A smoked plastic door over a syringe drive is held shut by a magnet. The door needs something for that magnet to pull on. The datum is the middle of the magnet's pole face, which looks forward at the shut door.

- Pole face: 8 mm wide, 14 mm high; it pulls with 15 N.
- The door's right wall has its inner face 8.9 mm to the right. It leans inward by 1° toward the front.
- The inner face of the door's front wall is 60 mm ahead.
- The part is fixed inside the right wall and mustn't show or mark the outside.
- The door is opened by hand many times a day, in a laboratory with solvent vapour.
- 1,000 a year.

The magnet needs a ferromagnetic metal and the laboratory a rustproof one. Ferritic stainless 430 is both; 304 would hardly be attracted.

An angle of 1 mm sheet, 14 mm high like the pole, does the job. Its short leg lies flat on the pole face and reaches from 5 mm left of its middle to the wall, so it covers the whole width. Its long leg runs 25 mm forward along the wall and is bonded there, since a screw would show on the door's outside. That leg leans 1° with the wall, so the glue line is even.

The 15 N act 8.35 mm from the long leg: 125 N mm on a section of 14 x 1² / 6 = 2.33 mm³ is 54 MPa, well under the steel's yield. In shear, the 15 N spread over more than 300 mm² of glue.

The part in CadQuery (millimetres):

```python
"""Door strike. Its long leg is bonded to the door's right wall, and leans with that wall's draft.

x runs to the right, y back and z up; the middle of the magnet's pole face lies at (123, 159, 930).
"""

import math
import cadquery as cq

TOWER_SEAM = 168
SYRINGE_DOOR_X = (78, 133)
SPINE_Y = (TOWER_SEAM, 174)
DOOR_CATCH = (123, 930)
DOOR_CATCH_H = 9
SYRINGE_DOOR_RIM = TOWER_SEAM - 1
SYRINGE_DOOR_WALL = 2
SYRINGE_DOOR_DRAFT = math.radians(1)


def wall(at):
    return SYRINGE_DOOR_X[1] + 1 - SYRINGE_DOOR_WALL - 0.5 - (SYRINGE_DOOR_RIM - at) * math.tan(SYRINGE_DOOR_DRAFT)


t = 1
y = SPINE_Y[0] - DOOR_CATCH_H - 0.5

# half the strip's thickness, across the leaning leg and along x at the bend
across = (t / 2 * math.cos(SYRINGE_DOOR_DRAFT), -t / 2 * math.sin(SYRINGE_DOOR_DRAFT))
miter = t / 2 * math.tan(math.pi / 4 + SYRINGE_DOOR_DRAFT / 2)

strike = (
    cq.Workplane("XY", origin=(0, 0, DOOR_CATCH[1]))
    .polyline([
        (DOOR_CATCH[0] - 5, y + t / 2),
        (wall(y) + miter, y + t / 2),
        (wall(y - 25) + across[0], y - 25 + across[1]),
        (wall(y - 25) - across[0], y - 25 - across[1]),
        (wall(y) - miter, y - t / 2),
        (DOOR_CATCH[0] - 5, y - t / 2),
    ])
    .close()
    .extrude(14 / 2, both=True)
)

# the bend, at an inner radius of t
strike = strike.edges("|Z").edges(cq.selectors.NearestToPointSelector((wall(y) - miter, y - t / 2, DOOR_CATCH[1]))).fillet(t)
strike = strike.edges("|Z").edges(cq.selectors.NearestToPointSelector((wall(y) + miter, y + t / 2, DOOR_CATCH[1]))).fillet(2 * t)

result = strike
```
